- Covers the nose and top of a small outdoor robot and carries its arm and camera mast. Adhesive film goes on it, so faces are flat or singly bent.
- Datum: ground z = 0, centre line x = 0, nose towards -y.
- Two side panels, inner faces at x ±168.8. Edge corners (y, z): -207, 32; -207, 84; -146, 135; -42, 135; -3, 224; 182, 224. Their 4 mm holes lie 10.5 in from the edge, at 24 / 22, 58 / 22, 82 / 48 / 25, 92, 160 along successive edges.
- Arm posts, M3, at x ±40, y -115 and -59, with a 1.9 mm doubler under the sheet: 2.9 N m tipping.
- Roof: mast M4 at ±16, 153 and its beam's M3 at 0, 42 (4.7 N m); hub legs M3 at ±36, 30; grommet, 20 mm hole, at -122, 42.
- Rear panel: inner face y 180.8, M3 at x 0 and ±130, z 212.
- Ten a year.

The corners given are straight lines across the body, so one sheet with four cross folds makes bow, nose, deck, step and roof without a seam over the electronics. I take 5052-H32, 1.21 mm, laser cut, folded at 2 mm inside radius and painted.

For the side panels, each of the five faces gets a 17 mm tab at both ends, bent before the cross folds. Where a fold turns the tabs towards each other, their ends are mitred so that they do not collide. The tabs have 3.3 mm holes for 3.2 mm blind rivets; the panels' 4 mm holes take up the error of the bends.

At the stern the roof turns down 20 mm. That lip stiffens the free edge behind the mast and holds three press nuts for the rear panel. Two more press nuts in the roof take the hub legs. A stalled arm that points ahead pulls on each of two posts with 2.9/0.056/2 = 26 N. Square to that it would be 2.9/0.08/2 = 18 N, and turned about 35° aside the two add up on one post to √(26² + 18²) = 32 N, which the doubler spreads.

The model, in FreeCAD:

```python
"""Shell. Bow, nose, front deck, step and roof in one sheet, with a rivet tab on each side of each face."""

import math
import FreeCAD as App
import Part
from FreeCAD import Vector

SIDES = (-1, 1)
PANEL = 1.21  # thickness of the sheet
BEND_R = 2
M3_CLEAR = 3.4
M4_CLEAR = 4.5
CLINCH_M3_HOLE = 4.2
RIVET_HOLE = 3.3
BODY_W = 340
FLOOR_Z, NOSE_Z, DECK_Z, ROOF_Z = 32, 84, 135, 224
BOW_Y, CREASE_Y, STEP_Y, ROOF_Y, STERN_Y = -207, -146, -42, -3, 182
INNER_X = BODY_W / 2 - PANEL  # the side panels' inner faces
LIP_Y = STERN_Y - PANEL  # the rear panel's inner face
LIP_H = 20  # the rear lip
LIP_SCREW = 12  # screws from the folded face
SKIN = [(BOW_Y, FLOOR_Z), (BOW_Y, NOSE_Z), (CREASE_Y, DECK_Z), (STEP_Y, DECK_Z), (ROOF_Y, ROOF_Z), (LIP_Y, ROOF_Z), (LIP_Y, ROOF_Z - LIP_H)]
TAB_H, TAB_GAP, RIVET_IN = 17, 0.5, 10.5  # rivet tabs along the shell's sides
RIVETS_ALONG = [(24,), (22, 58), (22, 82), (48,), (25, 92, 160)]  # on each face of the skin, from its start
REAR_SCREWS_X = (-130, 0, 130)
ROOF_GROMMET = (-122, 42)
ARM_Y = -94
POSTS = [(x, y) for x in (-40, 40) for y in (-21, 35)]  # from the upright axis that the arm turns about
MAST_Y = 153
BEAM_BOLT_Y = 42
CLAMP_BOLT_X = 16
HUB_BAR_Y = 10
LEG_X = 36
LEG_BOLT = 20


def skin_turns(path):
    """How far the path turns at each corner, in radians; to the right is positive."""
    ways = [math.atan2(b[1] - a[1], b[0] - a[0]) for a, b in zip(path, path[1:])]
    return [0, *[(a - b + math.pi) % math.tau - math.pi for a, b in zip(ways, ways[1:])], 0]


def rounded_face(points, radii):
    """A polygon's face, each corner rounded to its radius; 0 leaves it sharp."""
    stops = []
    for i, (point, radius) in enumerate(zip(points, radii)):
        if radius == 0:
            stops.append((point,))
            continue
        back = (points[i - 1] - point).normalize()
        ahead = (points[(i + 1) % len(points)] - point).normalize()
        half = back.getAngle(ahead) / 2
        reach = radius / math.tan(half)
        middle = (back + ahead).normalize() * (radius / math.sin(half) - radius)
        stops.append((point + back * reach, point + middle, point + ahead * reach))
    edges = []
    for stop, following in zip(stops, stops[1:] + stops[:1]):
        if len(stop) == 3:
            edges.append(Part.Arc(*stop).toShape())
        edges.append(Part.makeLine(stop[-1], following[0]))
    return Part.Face(Part.Wire(edges))


def bent_section(path, thick, radius=BEND_R):
    """The section of a bent sheet. path: the corners of one face; the metal lies to its right."""
    turns, corners = skin_turns(path), [Vector(0, *p) for p in path]
    ways = [(b - a).normalize() for a, b in zip(corners, corners[1:])]
    other = [p + Vector(0, w.z, -w.y) * thick + w * (thick * math.tan(turn / 2)) for p, w, turn in zip(corners, [*ways, ways[-1]], turns)]
    near, far = [0], [0]
    for turn in turns[1:-1]:
        outside, inside = (near, far) if turn > 0 else (far, near)
        outside.append(radius + thick)
        inside.append(radius)
    near.append(0)
    far.append(0)
    return rounded_face(other + corners[::-1], far + near[::-1])


def skin_point(face, along, depth, x=0):
    """A point beside a face of the skin."""
    a, b = Vector(0, *SKIN[face]), Vector(0, *SKIN[face + 1])
    run = (b - a).normalize()
    return a + run * along + Vector(0, run.z, -run.y) * depth + Vector(x, 0, 0)


LEG_BOLTS = [(side * LEG_X, HUB_BAR_Y + LEG_BOLT) for side in SIDES]
MAST_BOLTS = [(side * CLAMP_BOLT_X, MAST_Y) for side in SIDES]
DECK_POSTS = [(x, ARM_Y + y) for x, y in POSTS]
GROMMET_HOLE = 20  # hole in the panel

fold, turns = BEND_R + PANEL, skin_turns(SKIN)
flat_x = INNER_X - fold
section = bent_section(SKIN, PANEL).translated(Vector(-flat_x, 0, 0))
shell = section.extrude(Vector(2 * flat_x, 0, 0))

flanges = []
for face in range(len(RIVETS_ALONG)):
    a, b = Vector(0, *SKIN[face]), Vector(0, *SKIN[face + 1])
    length, run = (b - a).Length, (b - a).normalize()
    root = [TAB_GAP + (fold if turn > 0 else BEND_R) * math.tan(abs(turn) / 2) for turn in turns[face:face + 2]]
    tip = [start + (TAB_H - fold) * math.tan(max(turn, 0) / 2) for start, turn in zip(root, turns[face:face + 2])]

    # the tabs' bends
    outer, inner = [
        [skin_point(face, root[0], fold - r * math.cos(t), flat_x + r * math.sin(t)) for t in (0, math.pi / 4, math.pi / 2)]
        for r in (fold, BEND_R)
    ]
    bend = Part.Face(Part.Wire([
        Part.Arc(*outer).toShape(),
        Part.makeLine(outer[2], inner[2]),
        Part.Arc(*inner[::-1]).toShape(),
        Part.makeLine(inner[0], outer[0]),
    ])).extrude(run * (length - sum(root)))

    # the tabs, mitred
    tab_x = INNER_X - PANEL
    corners = [
        skin_point(face, root[0], fold, tab_x),
        skin_point(face, tip[0], TAB_H, tab_x),
        skin_point(face, length - tip[1], TAB_H, tab_x),
        skin_point(face, length - root[1], fold, tab_x),
    ]
    tab = Part.Face(Part.makePolygon(corners + corners[:1])).extrude(Vector(PANEL, 0, 0))
    tab = tab.cut([
        Part.makeCylinder(RIVET_HOLE / 2, PANEL, skin_point(face, along, RIVET_IN, tab_x), Vector(1, 0, 0))
        for along in RIVETS_ALONG[face]
    ])
    for part in (bend, *tab.Solids):
        flanges += [part, part.mirror(Vector(0, 0, 0), Vector(1, 0, 0))]
shell = shell.multiFuse(flanges).removeSplitter()

holes = [(x, y, DECK_Z, M3_CLEAR) for x, y in DECK_POSTS]
holes += [(0, BEAM_BOLT_Y, ROOF_Z, M3_CLEAR)]
holes += [(x, y, ROOF_Z, M4_CLEAR) for x, y in MAST_BOLTS]
holes += [(x, y, ROOF_Z, CLINCH_M3_HOLE) for x, y in LEG_BOLTS]
holes += [(*ROOF_GROMMET, ROOF_Z, GROMMET_HOLE)]
cutters = [Part.makeCylinder(d / 2, PANEL, Vector(x, y, z - PANEL)) for x, y, z, d in holes]
cutters += [
    Part.makeCylinder(CLINCH_M3_HOLE / 2, PANEL, Vector(x, LIP_Y, ROOF_Z - LIP_SCREW), Vector(0, -1, 0))
    for x in REAR_SCREWS_X
]

result = shell.cut(cutters)
Part.show(result)
```
